In a gripper with two crossed jaws, one yoke on the piston rod drives both. The datum is the rod's axis, level with the cam pins; x runs toward the piston.

1. Cam pins, 4.97 mm, upright: one at y 18.5, z 5.95; the other at y -18.5, z -5.95. The yoke reaches each through a 4 mm fork in the jaw at that height.
2. Jaw loads pull the pins apart along y, 1.81 kN each.
3. Rod: M6 x 1 stud, 10 mm long, with its shoulder at x 23.5. It pulls with 637 N.
4. Two guide shoes, above and below at x 17, take the twist. Each has a 6 mm groove along x with its floor at z ±11.5, and an M3 screw that reaches 4.8 mm deeper.
5. The way through the frame is 13 mm wide and 19.6 mm high around the axis, and 10.6 mm wide above and below that. Toward each pin's side, at the pin's height, it has a slot 5.6 mm high that reaches y ±24.5. With the jaws locked, this way begins at x 11, behind the blades' eyes, but its 10.6 mm wide part, in which the shoes run, begins at x -16.5. The way opens at x 21.5 into a round hollow, 42 mm across, with its floor at x 25. To open the jaws, the yoke moves forward, away from the hollow.

The pins are at different heights, so the yoke is a central block with one flat blade to each side. Both halves are alike when turned over. It is milled from 42CrMo4 from above and below, then hardened to 40 HRC.

The blades are 3.7 mm thick, which leaves 0.15 mm on each side in the forks, and their eyes have bevelled rims to find the way in. The pin's load stands about 17 mm in front of the blade's root. On a section 3.7 mm by 13 mm, bending and tension together come to about 330 MPa, hence the hardened alloy steel. The stress is higher still at the inner corner, which a 7.5 mm radius softens.

The block is 12 mm wide and 15.6 mm high, with the M6 thread right through it. A keel above and below, 5.97 mm wide, fits the shoes' grooves, so the twist passes through steel flanks and doesn't shear the M3 screws.

CAD program (FreeCAD, mm):

```python
"""Yoke."""

import math

import FreeCAD as App
import Part
from FreeCAD import Vector

EDGE = 0.4
TAP_DRILL = {3: 2.5, 4: 3.3, 5: 4.2, 6: 5, 8: 6.8}
STUD_D = 6
CAM_Y = 18.5
CAM_PIN_D = 5
JAW_Z0 = 0.05
JAW_Z1 = 11.85
JAW_MID = (JAW_Z0 + JAW_Z1) / 2
BLOCK_X0, BLOCK_X1, BLOCK_W = 10.5, 23.5, 12
BLADE_T, EYE_Y, EYE_R, BLADE_FILLET, BLADE_HEEL_Y, ROOT_R = 3.7, CAM_Y + 0.8, 5.5, 7.5, 18, 2
BLOCK_H = 2 * JAW_MID + BLADE_T
KEEL_W, KEEL_Z, KEEL_PLAY = 6, 11.5, 0.03  # a keel above and one below carry the shoes
SHOE_X = 17
SHOE_SCREW_D = 3
SHOE_TAP_L = 5.7
SHOE_DRILL_L = 6.5
ORIGIN, X_AXIS, Y_AXIS, Z_AXIS = Vector(0, 0, 0), Vector(1, 0, 0), Vector(0, 1, 0), Vector(0, 0, 1)


def polygon_face(points):
    return Part.Face(Part.makePolygon([*points, points[0]]))


def drilled(d, length, core_l=None, core_d=None):
    """A blind hole along +z with the point of its drill; a tapped one is drilled on to core_l below its thread."""
    depth, tip_d = (core_l, core_d or TAP_DRILL[d]) if core_l else (length, d)
    steps = [(d / 2, length), (tip_d / 2, length)] if core_l else []
    points = [(0, 0), (d / 2, 0), *steps, (tip_d / 2, depth), (0, depth + tip_d / 2 * math.tan(math.radians(20)))]
    return polygon_face([Vector(x, 0, z) for x, z in points]).revolve(ORIGIN, Z_AXIS, 360)


def tangent_angle(centre, radius, point, way, other_radius=0):
    """Where a line from a point, or from a circle about it, touches a circle: way is 1 for the tangent to the left of their line, -1 to the right."""
    reach = point - centre
    return math.degrees(math.atan2(reach.y, reach.x) + way * math.acos((radius - other_radius) / reach.Length))


def eye_point(angle):
    """A point on the rounded front of the upper blade."""
    a = math.radians(angle)
    return Vector(EYE_R * math.cos(a), EYE_Y + EYE_R * math.sin(a), 0)


def yoke_plan(slant):
    """Half of the block and one blade from above, about the point between the cam pins."""
    front = Vector(0, EYE_Y - EYE_R, 0)
    fillet_centre = Vector(BLOCK_X0 - BLADE_FILLET, EYE_Y - EYE_R - BLADE_FILLET, 0)
    fillet_start = fillet_centre + Vector(0, BLADE_FILLET, 0)
    fillet_mid = fillet_centre + Vector(1, 1, 0) * (BLADE_FILLET / math.sqrt(2))
    fillet_end = fillet_centre + Vector(BLADE_FILLET, 0, 0)
    outline = [
        fillet_end,
        Vector(BLOCK_X0, 0, 0),
        Vector(BLOCK_X1, 0, 0),
        Vector(BLOCK_X1, BLADE_HEEL_Y, 0),
        eye_point(slant),
    ]
    return Part.Face(Part.Wire([
        Part.Arc(eye_point(slant), eye_point((slant + 270) / 2), front).toShape(),
        Part.LineSegment(front, fillet_start).toShape(),
        Part.Arc(fillet_start, fillet_mid, fillet_end).toShape(),
        *[Part.LineSegment(a, b).toShape() for a, b in zip(outline, outline[1:])],
    ]))


slant = tangent_angle(Vector(0, EYE_Y, 0), EYE_R, Vector(BLOCK_X1, BLADE_HEEL_Y, 0), 1)
reach = EYE_Y + EYE_R + 1

half = yoke_plan(slant).extrude(Vector(0, 0, 2 * KEEL_Z + 2))
plan = half.fuse(half.mirror(ORIGIN, Y_AXIS)).removeSplitter().translated(Vector(0, 0, -KEEL_Z - 1))

# Section square to the rod's axis: block, keels and blades
keel_y = (KEEL_W - KEEL_PLAY) / 2
blade_z = JAW_MID - BLADE_T / 2
half_section = [
    (BLOCK_W / 2, -BLOCK_H / 2),
    (BLOCK_W / 2, blade_z),
    (reach, blade_z),
    (reach, BLOCK_H / 2),
    (keel_y, BLOCK_H / 2),
    (keel_y, KEEL_Z),
    (-keel_y, KEEL_Z),
    (-keel_y, BLOCK_H / 2),
]
section = half_section + [(-y, -z) for y, z in half_section]
x0, x1 = -EYE_R - 1, BLOCK_X1 + 1
profile = polygon_face([Vector(x0, y, z) for y, z in section]).extrude(Vector(x1 - x0, 0, 0))
roots = [(side * BLOCK_W / 2, side * blade_z) for side in (1, -1)] + [(y * keel_y, z * BLOCK_H / 2) for y in (1, -1) for z in (1, -1)]
root_edges = [
    e for e in profile.Edges
    if any(math.hypot(e.CenterOfMass.y - y, e.CenterOfMass.z - z) < 1e-4 for y, z in roots)
]
yoke = plan.common(profile.makeFillet(ROOT_R, root_edges))

# Lead-in of a blade into its fork
rim, top = EYE_R + EDGE, BLADE_T / 2
lead_in = []
for side in (1, -1):
    corner = polygon_face([
        Vector(0, EYE_Y - r, JAW_MID + side * z)
        for r, z in [(rim - 2 * EDGE, top), (rim, top - 2 * EDGE), (rim, top)]
    ])
    lead_in.append(corner.revolve(Vector(0, EYE_Y, 0), Vector(0, 0, -1), 270 - slant))

cam_pin = Part.makeCylinder(CAM_PIN_D / 2, BLADE_T, Vector(0, CAM_Y, blade_z))
shoe_screw = drilled(SHOE_SCREW_D, SHOE_TAP_L, SHOE_DRILL_L).rotated(ORIGIN, X_AXIS, 180).translated(Vector(SHOE_X, 0, KEEL_Z))
for turn in (0, 180):
    for tool in [*lead_in, cam_pin, shoe_screw]:
        yoke = yoke.cut(tool.rotated(ORIGIN, X_AXIS, turn))
yoke = yoke.cut(Part.makeCylinder(STUD_D / 2, BLOCK_X1 - BLOCK_X0, Vector(BLOCK_X0, 0, 0), X_AXIS))

result = yoke
Part.show(result)
```
